Either end of a 30 mm wide linear drive stands on a flat machine plate by means of this piece, which must bear 300 N up or down. From the plate and the drive's middle, the end face offers M4 threads 24.5 mm high on one side and 10.5 mm high on the other, each 10.3 mm out, while an M5 air port 18.5 mm high in the middle and a stop stud's M5 hole, 33.5 mm high and 10.5 mm out on the side of the upper thread, must stay open; at the other end of the drive this pattern is mirrored as seen from outside. The machine has one M5 thread or two M3 threads 20.6 mm apart, 11 mm out from the end face, and 10,000 pieces a year are wanted.

A bent angle does this job, and 10,000 a year justify a progressive die. The sheet is 2 mm S355MC, zinc plated; this cold-forming grade takes the bend's inner radius of 1.6 mm, for which plain S355 is not meant. For an upward load I take the full lever from the screw to the middle of the upright: 300 × 10 = 3,000 N mm on 29.5 × 2² / 6 = 19.7 mm³, or 153 MPa against a yield of 355.

To make one piece fit both ends, it is symmetrical: four 4.5 mm holes, of which two are used on a diagonal. The upright's shoulders stop at 29 mm, 2 mm below the stud, on both sides. A 14 mm wide tab goes on up to 35 mm between them. An 11 mm window leaves the port free.

The sole is 16.5 mm long. It has a 5.5 mm hole for the M5 screw and two slots, 3.4 x 7 mm, for the M3 screws, which allow for the spacing of the two feet.

The model, in build123d:

```python
"""Foot. It stands on z = 0, with its back at x = 0."""

from build123d import *

AXIS_H = 18.5  # above the floor
CLEAR_M3 = 3.4
CLEAR_M4 = 4.5
BOLT_Y, BOLT_HIGH, BOLT_LOW = 10.3, 6, -8
FOOT_T, FOOT_R, FOOT_W, FOOT_L, FOOT_CORNER = 2, 1.6, 29.5, 16.5, 1.5
FOOT_SHOULDER, FOOT_TOP, FOOT_TAB_W, FOOT_COVE, FOOT_WINDOW = 29, 35, 14, 3, 11
FOOT_HOLE_X, FOOT_HOLE_D, FOOT_SLOT_L, FOOT_SLOT_W = 11, 5.5, 7, CLEAR_M3  # for one M5 or two M3 into the machine


def both_sides(half, middle=0):
    """A symmetric outline from its rear half, listed from the bottom up."""
    return [(middle + y, z) for y, z in half] + [(middle - y, z) for y, z in reversed(half)]


def foot_upright():
    """Seen along the stroke: shoulders that clear the stop's stud, and a tab between them."""
    side, tab = FOOT_W / 2, FOOT_TAB_W / 2
    with BuildSketch() as upright:
        Polygon(*both_sides([(side, 0), (side, FOOT_SHOULDER), (tab, FOOT_SHOULDER), (tab, FOOT_TOP)]), align=None)
        fillet([v for v in upright.vertices() if v.Y == FOOT_SHOULDER and abs(v.X) == tab], FOOT_COVE)
        fillet([v for v in upright.vertices() if v.Y == FOOT_TOP or (v.Y == FOOT_SHOULDER and abs(v.X) == side)], FOOT_CORNER)
        with Locations((0, AXIS_H)):
            Circle(FOOT_WINDOW / 2, mode=Mode.SUBTRACT)
        with Locations(*both_sides([(BOLT_Y, AXIS_H + BOLT_LOW), (BOLT_Y, AXIS_H + BOLT_HIGH)])):
            Circle(CLEAR_M4 / 2, mode=Mode.SUBTRACT)
    return upright.sketch


upright = Plane.YZ * foot_upright()
with BuildPart() as foot:
    with BuildSketch(Plane.XZ) as angle:
        Polygon((0, 0), (FOOT_L, 0), (FOOT_L, FOOT_T), (FOOT_T, FOOT_T), (FOOT_T, FOOT_TOP), (0, FOOT_TOP), align=None)
        fillet(angle.vertices().sort_by_distance((FOOT_T, FOOT_T))[0], FOOT_R)
        fillet(angle.vertices().sort_by_distance((0, 0))[0], FOOT_R + FOOT_T)
    extrude(amount=FOOT_W / 2, both=True)
    extrude(upright, FOOT_L, dir=(1, 0, 0), mode=Mode.INTERSECT)
    fillet(foot.edges().filter_by(Axis.Z).group_by(Axis.X)[-1], FOOT_CORNER)
    with BuildSketch():
        with Locations((FOOT_HOLE_X, 0)):
            Circle(FOOT_HOLE_D / 2)
        with Locations((FOOT_HOLE_X, -BOLT_Y), (FOOT_HOLE_X, BOLT_Y)):
            SlotOverall(FOOT_SLOT_L, FOOT_SLOT_W)
    extrude(amount=FOOT_T, mode=Mode.SUBTRACT)

result = foot.part
```
